Close the back of a small LC plug: hold its spring in, let a fibre through, and carry a soft boot.

All distances are from the optical plane. The housing is 4.47 square and ends at 16.8. Its barrel is 3.0 in diameter, and its sides can spread by about 0.3 each. Each side has a window 1.6 wide, from 13.8 to 15.7.

The spring is 2.8 outside and 2.0 inside, and must be backed at 13.9. It pushes with 5 N, and with 7.3 N when a cleaning stick drives the ferrule back. The ferrule's stem, 1.7 across, ends at 12.8 and may come back as far as the spring's seat.

The fibre runs in a loose 0.9 tube. The boot has a bore of 2.5, 4.2 deep, and must stay on by itself.

Make it for 600,000 a year, V-0 plastic, humidity to 85%.

The spring never stops pushing, so this piece is stiff PBT-GF30 V0 and leaves the bending to the housing. The mould parts through the barbs, with a core pin for the 1.2 bore.

A shank 2.8 across enters the barrel with 0.1 clearance a side, and its end at 13.9 backs the spring and stops the stem. Two barbs, 1.4 wide, stand 0.3 beyond the barrel and catch the windows' rear edges at 15.7. Under 7.3 N they bear with 7.3 / (2 x 1.4 x 0.3) = 9 MPa. Their crests are round like the barrel, so they spread its sides no more than they must.

A flange 1 mm thick, square like the housing, sits at 17. The 0.2 gap in front of it lets the barbs travel past the edge and click.

Behind it a 4 mm spigot, 2.8 across, has a barbed ring of 3.2, over which the 2.5 bore stretches and grips.

CAD program (FreeCAD, mm):

```python
"""LC rear body. Backs the spring, snaps into the housing and carries the boot."""

import FreeCAD as App
import Part
from FreeCAD import Vector

PLAY = 0.1
LEAD = 0.2
LC_FRAME = 4.47
LC_CORNER = 0.4
LC_END = 17
COLLAR_Z = 5.9
COLLAR_L = 2
BARREL_D = 3
LC_SPRING = dict(wire=0.4, outer=2.8, active_coils=8, free_length=8.5, fitted_length=6)
LC_SNAP = 0.3
SNAP_L = 1.5
SNAP_W = 1.4
LC_SNAP_Z = 15.7
BACK_T = 1
SPIGOT_D = 2.8
SPIGOT_L = 4
TUBE_BORE = 1.2
RING = 0.2
RING_L = 1.5
LC_SEAT = COLLAR_Z + COLLAR_L + LC_SPRING["fitted_length"]


def spigot():
    """Carries an LC boot, which is stretched over its barbed ring."""
    radius, ring = SPIGOT_D / 2, SPIGOT_L - RING_L
    stem = Part.makeCylinder(radius, ring)
    barb = Part.makeCone(radius + RING, radius - LEAD, RING_L, Vector(0, 0, ring))
    return stem.fuse(barb)


radius, reach = BARREL_D / 2 - PLAY, BARREL_D / 2 + LC_SNAP

# Two barbs, whose crests are round like the barrel that they pass through
barbs = Part.makeCone(radius - LEAD, reach, SNAP_L - LEAD, Vector(0, 0, LC_SNAP_Z - SNAP_L))
barbs = barbs.fuse(Part.makeCylinder(reach, LEAD, Vector(0, 0, LC_SNAP_Z - LEAD)))
# A quarter turn keeps the seam off the crests
barbs = barbs.rotated(Vector(0, 0, 0), Vector(0, 0, 1), 90)
barbs = barbs.common(Part.makeBox(LC_FRAME, SNAP_W, LC_END, Vector(-LC_FRAME / 2, -SNAP_W / 2, 0)))

back = Part.makeBox(LC_FRAME, LC_FRAME, BACK_T, Vector(-LC_FRAME / 2, -LC_FRAME / 2, LC_END))
upright = [e for e in back.Edges if e.BoundBox.ZLength > BACK_T / 2]
back = back.makeFillet(LC_CORNER, upright)

barrel = Part.makeCylinder(radius, LC_END - LC_SEAT, Vector(0, 0, LC_SEAT))
body = barrel.multiFuse([barbs, back, spigot().translated(Vector(0, 0, LC_END + BACK_T))])
bore = Part.makeCylinder(TUBE_BORE / 2, LC_END + BACK_T + SPIGOT_L - LC_SEAT, Vector(0, 0, LC_SEAT))

result = body.cut(bore).removeSplitter()
Part.show(result)
```
